A gripper's jaw carries the user's finger and slides 6 mm outward. Make 3,000 a year. Datum: x from the gripper's axis with the jaw shut, z from the jaw's sole; mm.
- Guide: aluminium T-slot, foot 16.5 × 7.1, neck 9.6 × 4.5, ending at x 34. Its coating takes 0.025 of the play.
- Drive: a T-rail sloping inward and upward, 34° from the axis. Its outer face meets z 0 at x 16.2; head 9 × 3, web 4 wide and 3 high. Shut, its top is at z 2.5. It pulls with 303 N along the axis.
- Assembly: the jaw slides in over the sunken rail, whose top is then at z 0.3.
- Cover: underside at z 11.6, edge at x 15.1. The slot must stay closed at full travel.
- Finger: M5 threads at x 20 and 29.5, under 8 H8 seats 2 deep.
- Switch target: two M3 threads 9.2 apart in the outer end.
- Finger moment: 30 N m about the travel.

A sliding foot needs a hard skin, but the finger threads are better left soft. So the jaw is milled from 16MnCr5 and case-hardened below the finger pad only. The foot is then ground to 0.045 mm under the slot's size, which leaves 0.02 mm after coating.

The rail runs in a sloping slot 10.4 mm wide and 3.02 mm deep, behind lips 2.5 mm thick and 5.2 mm apart. Shut, the rail overlaps the lips by about 2.4 mm. The pull is 303 / sin 34° = 541 N on 3.8 × 2.4 mm, about 60 MPa, fair for greased hard steel. The lips end 0.5 mm above the sole, so they clear the sunken rail at 0.3 mm.

The pad starts at x 15.5, just clear of the cover. Ahead of it a lower nose, 11.3 mm high, reaches in to x 8.9. At full travel its tip is at 14.9, still 0.2 mm under the cover's edge.

The part in CadQuery (millimetres):

```python
"""Jaw."""

from math import cos, radians, sin, tan
import cadquery as cq

FLAT_R = 34
CORE = {3: 2.5, 4: 3.3, 5: 4.2, 6: 5.1, 8: 7}
DRILL_POINT = 140
THREAD_MOUTH = 0.2
WEDGE_ANGLE = 34  # from the axis
NECK_W = 9.6
FOOT_W = 16.5
FOOT_H = 7.1
ROOT_R = 0.5  # in the four corners of the foot, and in those of the hooks and their slots
GUIDE_PLAY = 0.045  # in width and height of the foot, which is ground to match its slot; the hard coat leaves 0.02 of this
JAW_NECK_W = NECK_W - 0.25
JAW_FOOT_W = FOOT_W - GUIDE_PLAY
JAW_FOOT_H = FOOT_H - GUIDE_PLAY
JAW_H = 13.2
JAW_EDGE = 0.25
FOOT_EDGE = ROOT_R
PAD_X = 15.5
NOSE_X = 8.9  # the nose runs under the cover and keeps the slot shut
NOSE_H = 11.3
HEEL_X = 6.5
HEEL_LEAD = 0.6  # lead-in to the T-slot
FINGER_PITCH = 9.5
PAD_MIDDLE = (PAD_X + FLAT_R) / 2
FINGER_XS = [PAD_MIDDLE + side * FINGER_PITCH / 2 for side in (-1, 1)]
SLEEVE_D = 8  # H8 seats for centring sleeves, ground
SLEEVE_DEPTH = 2
FINGER_M = 5
FINGER_THREAD = 6
FINGER_DRILLED = 8
TARGET_M = 3  # holes for switch targets
TARGET_Y = 4.6
TARGET_Z = 3.5
TARGET_THREAD = 5
TARGET_DRILLED = 6.5
RAMP_X = 16.2  # where the jaw's ramp meets its sole
HOOK_T = 3
HOOK_PLAY = 0.02  # the hook's ramp is ground to match the hardened slot
HOOK_SLOT_W = 10.4
LIP_T = 2.5
LIP_GAP = 5.2
LIP_RAISE = 0.5  # so far over the sole the lips end


def ramp_section(x):
    """The plane across a hook whose ramp meets z = 0 at radius x; its y is the depth under the ramp."""
    lean = radians(WEDGE_ANGLE)
    return cq.Plane(origin=(x, 0, 0), xDir=(0, 1, 0), normal=(-sin(lean), 0, cos(lean)))


def tapped(m, thread, drilled):
    """A blind tapped hole, as a tool to subtract."""
    core_r = CORE[m] / 2
    return (
        cq.Workplane("XZ")
        .polyline([
            (0, 0),
            (m / 2 + THREAD_MOUTH, 0),
            (m / 2, -THREAD_MOUTH),
            (m / 2, -thread),
            (core_r, -thread),
            (core_r, -drilled),
            (0, -drilled - core_r / tan(radians(DRILL_POINT / 2))),
        ])
        .close()
        .revolve(360, (0, 0, 0), (0, 1, 0))
        .val()
    )


heel = cq.Workplane("XY", origin=(HEEL_X, 0, 0))
length = FLAT_R - HEEL_X
outline = (
    heel.box(length, JAW_FOOT_W, JAW_H, centered=(False, True, False))
    .edges("|Z and <X")
    .chamfer(HEEL_LEAD)
)
jaw = (
    heel.box(length, JAW_FOOT_W, JAW_FOOT_H, centered=(False, True, False))
    .edges("|X")
    .chamfer(FOOT_EDGE)
    .union(heel.box(length, JAW_NECK_W, JAW_H, centered=(False, True, False)))
    .intersect(outline)
)

# steps down to the nose and to the heel
steps = (
    cq.Workplane("XZ")
    .polyline([
        (HEEL_X - HEEL_LEAD, JAW_FOOT_H - 2 * HEEL_LEAD),
        (HEEL_X + HEEL_LEAD, JAW_FOOT_H),
        (NOSE_X, JAW_FOOT_H),
        (NOSE_X, NOSE_H),
        (PAD_X, NOSE_H),
        (PAD_X, JAW_H),
        (0, JAW_H),
    ])
    .close()
    .extrude(JAW_FOOT_W, both=True)
)
jaw = jaw.cut(steps).faces(">Z").edges().chamfer(JAW_EDGE)

# sloping T-slot for the hook
slot_t = HOOK_T + HOOK_PLAY
slot_section = (
    cq.Sketch()
    .push([(0, slot_t / 2)])
    .rect(HOOK_SLOT_W, slot_t)
    .reset()
    .vertices()
    .fillet(ROOT_R)
    .reset()
    .push([(0, (slot_t + LIP_T) / 2)])
    .rect(LIP_GAP, slot_t + LIP_T)
    .reset()
    .push([(0, slot_t + LIP_T + JAW_H / 2)])
    .rect(2 * JAW_FOOT_W, JAW_H)
    .reset()
    .clean()
)
jaw = jaw.cut(
    cq.Workplane(ramp_section(RAMP_X)).placeSketch(slot_section).extrude(2 * JAW_H, both=True)
)
jaw = jaw.cut(
    cq.Workplane("XY").box(RAMP_X - HOOK_T / 2, HOOK_SLOT_W, LIP_RAISE, centered=(False, True, False))
)

# finger threads under their sleeve seats
finger_points = [(x, 0) for x in FINGER_XS]
finger_thread = tapped(FINGER_M, FINGER_THREAD, FINGER_DRILLED)
target_thread = tapped(TARGET_M, TARGET_THREAD, TARGET_DRILLED)
jaw = (
    jaw.cut(
        cq.Workplane("XY", origin=(0, 0, JAW_H))
        .pushPoints(finger_points)
        .circle(SLEEVE_D / 2)
        .extrude(-SLEEVE_DEPTH)
    )
    .cut(
        cq.Workplane("XY", origin=(0, 0, JAW_H - SLEEVE_DEPTH))
        .pushPoints(finger_points)
        .eachpoint(lambda loc: finger_thread.moved(loc), True)
    )
    .cut(
        cq.Workplane("YZ", origin=(FLAT_R, 0, TARGET_Z))
        .pushPoints([(-TARGET_Y, 0), (TARGET_Y, 0)])
        .eachpoint(lambda loc: target_thread.moved(loc), True)
    )
)

result = jaw
```
